Exhaust air has to get out of our cabinet cooler while hosed water stays out, with the air on or off. This part is the one-way seal between a riser and the shroud round it.

The riser is 42 mm across, with a groove 4 mm high and 40 mm at its floor. The groove's lower edge is the datum. The shroud's bore is 59 mm, smooth and coaxial. Its vents end 29.75 mm below the datum, so spray comes from below. The riser stays 42 mm across down to −21.

Air comes from above, 22.7 g/s at about 64 °C, and should open the seal at under 0.5 kPa. Without air it must rest shut by itself.

The part goes on over the riser's top by hand. The shroud is then lowered over it. Surroundings reach 80 °C. We need 1,500 a year; one small mould is affordable.

I use a downward-opening cone whose own lip is the valve. Spray from below presses it against the shroud; exhaust from above buckles it inward in folds. I estimate 0.4 kPa for that, still to be tested.

The lip is 59.8 mm across in the 59 mm bore, so it rests lightly shut when idle. The cone's wall is only 0.5 mm thick, because a stiffer one would hold back the air. It drops 14 mm, which keeps the lip nearly 16 mm above the vents. Pointing down, it is also wiped the right way when the shroud is lowered.

The band is 4 mm high to fill the groove. Its 39.4 mm bore stretches to 40 there, which grips without adhesive. Going over the 42 mm riser stretches it 7%, easy by hand.

Soft silicone takes the heat and stays flexible. The shape is compression moulded in two halves: neither side narrows downward, so nothing is undercut.

CAD program (OpenSCAD, mm):

```openscad
// Water barrier. A thin cone that rests on the shroud and shuts the exhaust off;
// the exhaust air buckles it inward in folds, at about 0.4 kPa.

$fn = 180;

riser_d = 42;
band_h = 4;
band_bore = 39.4;
barrier_d = 59.8;
barrier_drop = 14;
lip_w = 0.6;

barrier_top = [
    [band_bore / 2, band_h],
    [riser_d / 2 + lip_w, band_h],
    [riser_d / 2 + lip_w, 0],
    [barrier_d / 2, -barrier_drop]
];
barrier_under = [
    [barrier_d / 2 - lip_w, -barrier_drop],
    [riser_d / 2, 0],
    [band_bore / 2, 0]
];

module barrier() {
    rotate_extrude()
        polygon(concat(barrier_top, barrier_under));
}

barrier();
```
